A camera looks up through the middle of a robot's deck to read labels under racks. Its ring light shines past the lens. We want a surround that shades the lens from the side, keeps dropped screws from rolling against it, and looks tidy from above.

It stands on a flat round cover, which is the datum. The lens barrel comes up through the middle, 31 mm across and 16 mm high. Two M4 threads in the camera, below the cover, lie 22 mm to either side of the centre. The surround may be 160 mm across and 40 mm high. The view must stay open to at least 45 degrees from vertical. Indoors, 300 a year.

A shallow round dish shades the lens, looks tidy and stops screws that roll in across the cover. One that drops inside the rim can still roll against the barrel, so the dish alone misses that need. A rubber sleeve must be added, 2 mm thick and 12 mm high, pushed over the barrel down to the dish's floor. It ends some 2 mm below the barrel's top, so the view stays open, and clears the 7.6 mm heads of the M4 screws by 0.7 mm. Until it is fitted, such a screw has to be picked out before the robot drives. Spinning suits the dish: the former is cheap, and 300 a year wouldn't repay a press tool. I take 1.52 mm sheet of 5052-H32 aluminium.

The floor is flat to a radius of about 55 mm, with a 32 mm hole round the barrel and two 4.5 mm holes for the camera's screws. From there the wall flares outward at 26 degrees from the vertical to a rim 27 mm high and about 144 mm across. The rim stands 11 mm above the lens, enough to cut low side light, yet from the lens it lies some 80 degrees off the vertical, so the view stays open.

The inside bend has a 4 mm radius, which the sheet follows over the former without tearing. A black coat keeps the ring light from glaring back.

The part in CadQuery (millimetres):

```python
"""Camera hood. The dish round the upward camera, seen in the deck's bore."""

import math

import cadquery as cq

LIGHT_T = 1.52
CLEAR = {3: 3.4, 4: 4.5, 5: 5.5, 6: 6.6, 8: 9, 10: 11}
HOOD_R = 72
HOOD_H = 27
HOOD_T = LIGHT_T
SIDES = (-1, 1)
HOOD_SCREWS, HOOD_HOLE, HOOD_FLOOR, HOOD_BEND = [(side * 22, 0) for side in SIDES], 32, 58, 4

# The wall's slope, and the middle of the bend between floor and wall
slope = math.atan2(HOOD_H - HOOD_T, HOOD_R - HOOD_T - HOOD_FLOOR)
bend_x = HOOD_FLOOR - HOOD_BEND * math.tan(slope / 2)
bend_z = HOOD_T + HOOD_BEND


def on_bend(radius, angle):
    """A point on the bend, at an angle round from the floor."""
    return bend_x + radius * math.sin(angle), bend_z - radius * math.cos(angle)


outer_bend = HOOD_BEND + HOOD_T
hood = (
    cq.Workplane("XZ")
    # The inside of the hood, from its middle out to its rim
    .moveTo(HOOD_HOLE / 2, HOOD_T)
    .lineTo(bend_x, HOOD_T)
    .threePointArc(on_bend(HOOD_BEND, slope / 2), on_bend(HOOD_BEND, slope))
    .lineTo(HOOD_R - HOOD_T, HOOD_H)
    # Square across the rim, and back along the outside
    .lineTo(HOOD_R - HOOD_T + HOOD_T * math.sin(slope), HOOD_H - HOOD_T * math.cos(slope))
    .lineTo(*on_bend(outer_bend, slope))
    .threePointArc(on_bend(outer_bend, slope / 2), (bend_x, 0))
    .lineTo(HOOD_HOLE / 2, 0)
    .close()
    .revolve(360, (0, 0), (0, 1))
)
screws = cq.Workplane("XY").pushPoints(HOOD_SCREWS).circle(CLEAR[4] / 2).extrude(HOOD_H)

result = hood.cut(screws)
```
